In a hand press for discs, this part takes the drive from a pinion and pushes the punch with up to 2,600 N over a 25 mm stroke. Measure from its lower end and its axis. The punch has a 9.98 mm shank, 13 long, held by an M5 screw from the front at height 5. A slide lies against the back, 7 mm from the axis, from 5.5 to 61.5 high, with M4 screws at 22.5 and 41.5 and 6 mm dowels, 6 proud, at 32 and 52. The pinion (module 1.5, 20 teeth, 20°) has its axis 18.5 mm behind and, at rest, 92 high, when its lever points 44° up to the front, in line with a tooth space; bronze gibs of 10 mm radius bear on the front at 83. A 5 mm spring pin at 124 on the front takes the return spring. A 3 mm buffer on the top meets a stud at 133. The housing's room is 22 mm wide with 8.5 mm corner radii at the top. 1,000 a year, for 100,000 strokes.

Gibs of 10 mm radius fix a 20 mm round. It is turned from 42CrMo4, 130 mm long, because the rack's teeth are cut into the same piece and must be hardened.

The back has two flats. The lower, 7 mm from the axis, seats the slide. The upper, 5 mm from it, carries the rack, which puts the pitch line at 3.5 mm, 15 mm from the pinion's axis. Ten tooth spaces cover the 25 mm stroke with mesh to spare at both ends.

The socket is 10 H7 and 14.5 deep, 1.5 deeper than the shank, so the punch seats on its shoulder and not on the socket's floor.

The lifter's hole is 8 mm deep and stops 3.6 mm short of the tooth roots. The top stays solid for the buffer, and its 2.5 mm chamfer clears the room's corners.

The teeth and the gibs' track are induction-hardened, then the round is ground and chromed. The socket and holes stay soft for machining.

The model, in build123d:

```python
"""Ram."""

from math import pi, radians, tan
from build123d import *

STROKE = 25
CLEAR = {4: (4.5, 8.5), 5: (5.5, 10), 6: (6.6, 11), 8: (9, 15)}  # clearance hole, counterbore
BASE_H = 33
FEET_OUT = 2  # the base stands clear of the bench
BASE_TOP = FEET_OUT + BASE_H
DIE_H = 10
DIE_LAND = 1
DIE_ENTRY = DIE_LAND + 0.5  # the punch pushes each disc out of the land
PUNCH_L = 22.5
SOCKET_D, SOCKET_L = 10, 14.5  # tool socket 10 H7, as DIN 810
DOWEL_D, DOWEL_L, DOWEL_IN = 6, 20, 14
DOWEL_SLIP = DOWEL_D + 0.02
MODULE = 1.5
TEETH = 20
PRESSURE = 20
PITCH_R, TOOTH_PITCH = MODULE * TEETH / 2, MODULE * pi
FEED = radians(PITCH_R)  # mm a degree
RACK_FLAT, RACK_FROM, RACK_GAPS = 5, 66, 10
SHAFT_Z = 183
RAM_D, RAM_L, RAM_EDGE, CLAMP_Z, RAM_SCREW_ZS, RAM_SINK = 20, 130, 0.5, 5, (22.5, 41.5), 5
RAM_Z = BASE_TOP + DIE_H - DIE_ENTRY + STROKE + PUNCH_L
TOP_EDGE = 2.5
SEAT_FLAT = 7
SEAT_FROM = 5
SEAT_TO = 62
RAM_DOWEL_ZS = (32, 52)
LIFTER_D = 5
LIFTER_IN, LIFTER_Z = 7, 124
LEVER_UP = 44
UP = (Align.CENTER, Align.CENTER, Align.MIN)
FIRST_GAP = SHAFT_Z - RAM_Z + (180 + LEVER_UP + 180 / TEETH) % (360 / TEETH) * FEED - 3 * TOOTH_PITCH


def front(x, y, z):
    """A place whose own z points to the user."""
    return Pos(x, y, z) * Rot(90, 0, 0)


def back(x, y, z):
    return Pos(x, y, z) * Rot(-90, 0, 0)


def counterbored(d, depth):
    CounterBoreHole(CLEAR[d][0] / 2, CLEAR[d][1] / 2, depth)


flank = tan(radians(PRESSURE))
root, mouth = TOOTH_PITCH / 4 - 1.25 * MODULE * flank, TOOTH_PITCH / 4 + MODULE * flank
with BuildPart() as ram:
    Cylinder(RAM_D / 2, RAM_L, align=UP)
    chamfer(ram.edges().sort_by(Axis.Z)[0], RAM_EDGE)
    chamfer(ram.edges().sort_by(Axis.Z)[-1], TOP_EDGE)
    Hole(SOCKET_D / 2, SOCKET_L)
    with BuildSketch(Plane.YZ):
        with Locations((SEAT_FLAT, SEAT_FROM)):
            Rectangle(RAM_D, SEAT_TO - SEAT_FROM, align=(Align.MIN, Align.MIN))
        with Locations((RACK_FLAT, RACK_FROM)):
            Rectangle(RAM_D, RAM_L, align=(Align.MIN, Align.MIN))
        with Locations([(RACK_FLAT, FIRST_GAP + i * TOOTH_PITCH) for i in range(RACK_GAPS)]):
            Polygon((0, -mouth), (0, mouth), (-2.25 * MODULE, root), (-2.25 * MODULE, -root), align=None)
    extrude(amount=RAM_D, both=True, mode=Mode.SUBTRACT)
    with Locations([front(0, -RAM_D / 2, z) for z in RAM_SCREW_ZS]):
        counterbored(4, RAM_SINK)
    with Locations([back(0, SEAT_FLAT, z) for z in RAM_DOWEL_ZS]):
        Hole(DOWEL_SLIP / 2, DOWEL_L - DOWEL_IN + 1)
    with Locations(front(0, -RAM_D / 2, CLAMP_Z)):
        Hole(5 / 2, RAM_D / 2)
    with Locations(front(0, -RAM_D / 2, LIFTER_Z)):
        Hole(LIFTER_D / 2, LIFTER_IN + 1)

result = ram.part
```
